Seal wanted between a robot's upper arm and its side lid. The arm's rim is flat and about 7 mm wide. Its outer edge has a radius of 86 mm at the shoulder and 66 mm at the elbow, 455 mm apart, with straight flanks from the elbow back to x = 226 and 1,200 mm hollow arcs from there to the shoulder. The lid's rim is a little under 6 mm wide on the same outline.

Eight metal pads, 8 mm across, hold the two exactly 1 mm apart. They stand at (402, ±57.5), (265, ±57.5), (124, ±62) and (-44, ±63) from the shoulder, with M4 screws through them. Each stands on a boss of the lid, 28 mm across, and meets a boss of the arm, 10.7 mm across; both bosses run into the rims. Coolant hits the joint from every side, and IP65 is required. Fitters lay the seal on by hand. 6,000 a year.

With the gap held at 1 mm by pads, a soft sheet is enough: closed-cell foam of NBR, which withstands coolant, 1.5 mm thick, squeezed by a third. A steel-rule die cuts the whole outline and all holes in one stroke.

The band starts 0.5 mm inside the rim's outer edge, so it does not bulge out where a cloth or chip would catch it. It is 5.5 mm wide, which takes it just past the inner edge of the lid's rim.

The pads lie too far in for a plain band, so the inner edge grows a round eye, 12 mm across, at each one. Holes of 8.2 mm fit over the pads. They locate the soft ring while the lid goes on. Outside each hole at least 3.7 mm of foam remains, so the sealing line passes outside the screws. The eye closes round each pad against coolant that seeps down past its screw. The arm's boss backs only 1.2 mm of foam round the hole, too little to trust alone, so the pads' faces also take liquid sealant.

The part in OpenSCAD (millimetres):

```openscad
// Arm gasket.

$fn = 96;

UPPER_ARM = 455;
GASKET = 1.5;
PAD_D = 8;

SHOULDER_R = 86;
ELBOW_R = 66;
WAIST_R = 1200;
CHEEK_WALL = 6;
COVER_INSET = 8.5;
COVER_BOSS_D = 10.5;
eps = 0.1;

function polar(radius, angle, centre = [0, 0]) =
    centre + radius * [cos(angle), sin(angle)];

// The points of an arc after its start, up to and including its end.
function arc(radius, start, end, centre = [0, 0]) =
    [for (k = [1:$fn]) polar(radius, start + (end - start) * k / $fn, centre)];

COVER_SCREWS = [
    for (at = [[UPPER_ARM - 53, 57.5], [265, 57.5], [124, 62], polar(SHOULDER_R - COVER_INSET, 125)])
        for (side = [1, -1]) [at[0], side * at[1]]
];

module cheek_outline(inset) {
    big = SHOULDER_R - inset;
    small = ELBOW_R - inset;
    knee = sqrt(pow(SHOULDER_R + WAIST_R, 2) - pow(ELBOW_R + WAIST_R, 2));
    lean = atan2(knee, ELBOW_R + WAIST_R);
    polygon(concat(
        arc(big, 270 + lean, 90 - lean),
        arc(WAIST_R + inset, 270 - lean, 270, [knee, ELBOW_R + WAIST_R]),
        [[UPPER_ARM, small]],
        arc(small, 90, -90, [UPPER_ARM, 0]),
        [[knee, -small]],
        arc(WAIST_R + inset, 90, 90 + lean, [knee, -ELBOW_R - WAIST_R])
    ));
}

module at_screws(d) {
    for (at = COVER_SCREWS)
        translate(at) circle(d = d);
}

difference() {
    linear_extrude(GASKET) cheek_outline(0.5);

    // the opening, which leaves a land around each screw
    translate([0, 0, -eps])
        linear_extrude(GASKET + 2 * eps)
            difference() {
                cheek_outline(CHEEK_WALL);
                at_screws(COVER_BOSS_D + 1.5);
            }

    // screw pads
    translate([0, 0, -eps])
        linear_extrude(GASKET + 2 * eps)
            at_screws(PAD_D + 0.2);
}
```
